Needed: 500 covers a year that keep a clamping nut captive in a centrifuge rotor. When the nut is unscrewed, it pushes up against the cover and forces the rotor off its cone.

- The rotor, in steel, has a round recess 26.5 mm across and 2.5 deep. In its middle opens the nut's chamber, 16.2 mm across. Threads can be cut in the ledge between them, wherever the cover needs them.
- The nut has a 12.5 mm stem, which turns and slides through the cover, and a 16 mm collar below.
- Upward push from the collar: up to 3.7 kN, when a dry cone breaks loose.
- Nothing but the stem may stand above the recess, as the top is wiped with detergent and ethanol.

The push of 3.7 kN has to pass from collar to screws across a thin ring. The bore is 13 mm: 0.25 mm clear of the stem all round, and a 1.5 mm overlap on the collar. The ring is 26.4 mm across and fills the recess's 2.5 mm depth.

Three countersunk M2.5 screws sit at 10.2 mm radius. Their 5.6 mm heads just stay inside the rim, and their threads clear the chamber. They need grade A4-80: the direct pull is 3,700 / (3 × 3.39) = 364 MPa, and prying adds to it. I estimate that they hold about 4 kN, so this joint has little in reserve and should be tested.

Stainless 303 is turned from bar, then drilled and countersunk in a jig.

The part in OpenSCAD (millimetres):

```openscad
// Flange.

$fn = 96;

eps = 0.01;

CLEARANCE = 2.7;
HEAD_D = 5.6;  // countersunk head, to the sharp edge: M2.5 to ISO 10642
RECESS_D = 26.5;
FLANGE_T = 2.5;
FLANGE_BORE = 13;
FLANGE_D = RECESS_D - 0.1;
FLANGE_SCREWS = [for (i = [0:2]) 75 + i * 120];  // angles
FLANGE_SCREWS_R = 10.2;

// Through hole with a 90 degree countersink, down from z = 0
module countersink_hole(d, head_d, depth) {
    sink = (head_d - d) / 2;
    translate([0, 0, -depth - eps])
        cylinder(d = d, h = depth + 2 * eps);
    translate([0, 0, -sink])
        cylinder(r1 = d / 2, r2 = head_d / 2 + eps, h = sink + eps);
}

module flange() {
    difference() {
        translate([0, 0, -FLANGE_T])
            linear_extrude(FLANGE_T)
                difference() {
                    circle(d = FLANGE_D);
                    circle(d = FLANGE_BORE);
                }
        for (a = FLANGE_SCREWS)
            rotate([0, 0, a])
                translate([FLANGE_SCREWS_R, 0, 0])
                    countersink_hole(CLEARANCE, HEAD_D, FLANGE_T);
    }
}

flange();
```
